This panel closes a cabinet carcass 1,090 mm wide and 440 mm deep, and holds three 19 mm uprights at their distance. Measured from the middle of the carcass front, on the panel's underside, the uprights are centred at 0 and ±535.5 mm; each has four 8.1 mm holes, 19 mm deep, in its end at 50, 160, 280 and 390 mm back, for 8 × 30 dowels. A 6 mm strip with a central tongue 6 × 4 mm covers the front edge and 2 mm strips cover the ends, while a 9 mm back, flush with the rear, reaches 11.5 mm above the underside and has screw holes 6 mm above it at 0, ±240 and ±480 mm. The room swings between 40 and 65 % humidity, nothing heavy stands on top, and 200 are needed a year.

Solid oak 440 mm deep would move about 5 mm between winter and summer and work against the strips glued across its ends. I use 19 mm oak-veneered plywood, routed from sheet.

The board is 1,086 × 434 mm, which leaves room for the 2 mm end strips and the 6 mm front strip. A front groove, 6.2 wide and 4.5 deep, takes the tongue with some space for glue.

Twelve dowel holes, 8.1 mm across, go 13 mm deep and leave 6 mm of board under the show face. With the 19 mm in the uprights that gives 32 mm for a 30 mm dowel.

The rear rebate is 9 mm wide and 12 deep, so the back lies flush and 7 mm of panel hides its edge. Five 2.1 mm pilots in the rebate line up with the back's holes.

The part in FreeCAD (millimetres):

```python
"""Top, drawn upside down: its underside lies on z = 0 and looks up; the middle of the carcass front is x = 0, y = 0."""

import FreeCAD as App
import Part
from FreeCAD import Vector

PLAY = 0.2
WIDTH = 1090
DEPTH = 440
PANEL, LIPPING = 19, 6
TONGUE_T = 6
GROOVE = 4.5
EDGING = 2  # strip on each end
BACK_T, REBATE = 9, 12
INNER_D = DEPTH - BACK_T
BAY = (WIDTH - 3 * PANEL) / 2
SIDE_X = BAY + PANEL
DECK_L = WIDTH - 2 * EDGING
DOWEL_IN = 12
DOWEL_HOLE = 8.1
FACE_BORE = DOWEL_IN + 1
DOWEL_Y = 50, 160, 280, 390
DOWELS = [(x, y) for x in (-SIDE_X, 0, SIDE_X) for y in DOWEL_Y]
PILOT = 2.1
EDGE_PILOT = 20
BACK_SCREW_X = (-480, -240, 0, 240, 480)


def panel(length, depth, thickness=PANEL):
    groove_t = TONGUE_T + PLAY
    groove = Part.makeBox(
        length, GROOVE, groove_t, Vector(-length / 2, LIPPING, -(thickness + groove_t) / 2)
    )
    board = Part.makeBox(
        length, depth - LIPPING, thickness, Vector(-length / 2, LIPPING, -thickness)
    )
    return board.cut(groove)


def rebated_panel(length, screws):
    rebate = Part.makeBox(length, BACK_T, REBATE, Vector(-length / 2, INNER_D, -REBATE))
    pilots = [
        Part.makeCylinder(
            PILOT / 2, EDGE_PILOT, Vector(x, INNER_D, -REBATE / 2), Vector(0, -1, 0)
        )
        for x in screws
    ]
    return panel(length, DEPTH).cut(rebate).cut(pilots)


dowel_holes = [
    Part.makeCylinder(DOWEL_HOLE / 2, FACE_BORE, Vector(x, y, -FACE_BORE))
    for x, y in DOWELS
]

result = rebated_panel(DECK_L, BACK_SCREW_X).cut(dowel_holes)
Part.show(result)
```
